A loader's ram carries polyurethane buffers, 18 mm in diameter, that end its stroke against two of these bars, one on the inner face of each 25 mm thick bracket cheek. Taking heights from the bracket's floor and depths rearward from the ram's axis, the rising buffer must land at height 51, centred at depth 23, and the descending one at height 257 and depth 42; both are centred about 60 mm from the ram's axis, and the cheek's face is at 79 and the ram's at 50. A rail clamp reaches back to depth 13, the rear wall stands at 65, and below the lower landing the block behind the buffer fills depths up to 35.5. Each bar takes up to 2.8 kN when the drive pushes the loaded ram down. The yearly need is 240.

One bar can serve both ends of the stroke if its two end faces lie at the two landing heights. I laser-cut it from 25 mm S235 plate, from height 51 to 257. Its thickness fills the space beside the ram and leaves 4 mm to the ram's face.

In depth it runs from 15 to 63, which clears the clamp and the rear wall by 2 mm each. Below the lower landing a leg goes on down to height 11, and starts at depth 38, so the rising block passes it with 2.5 mm to spare. The leg gives the lowest screw its place, and the inner corner is rounded by 5.5 mm.

Four M6 screws come through the cheek. At about 10 kN each, friction holds 4 x 10 x 0.15 = 6 kN against 2.8. Their threads go right through the bar, so the same piece fits either cheek.

CAD program (FreeCAD, mm):

```python
"""Stop bar, drawn lying flat: x is the depth rearward from the ram's axis, y the height over the bracket's floor, and z runs through the thickness."""

import FreeCAD as App
import Part
from FreeCAD import Vector

BAR_Y, BAR_H, BAR_LEG, BAR_T = (15, 63), (51, 257), (38, 11), 25
BAR_SCREWS = [(46, 23), (26, 80), (26, 187), (46, 241)]

(near, far), (low, high), (leg, toe) = BAR_Y, BAR_H, BAR_LEG
corners = [(near, low), (leg, low), (leg, toe), (far, toe), (far, high), (near, high)]
points = [Vector(x, y, 0) for x, y in corners]
bar = Part.Face(Part.makePolygon(points + points[:1])).extrude(Vector(0, 0, BAR_T))

inner_corner = Vector(leg, low, BAR_T / 2)
bar = bar.makeFillet(5.5, [e for e in bar.Edges if e.CenterOfMass.distanceToPoint(inner_corner) < 0.01])

screws = [Part.makeCylinder(6 / 2, BAR_T + 2, Vector(y, h, -1)) for y, h in BAR_SCREWS]
bar = bar.cut(screws)

result = bar
Part.show(result)
```
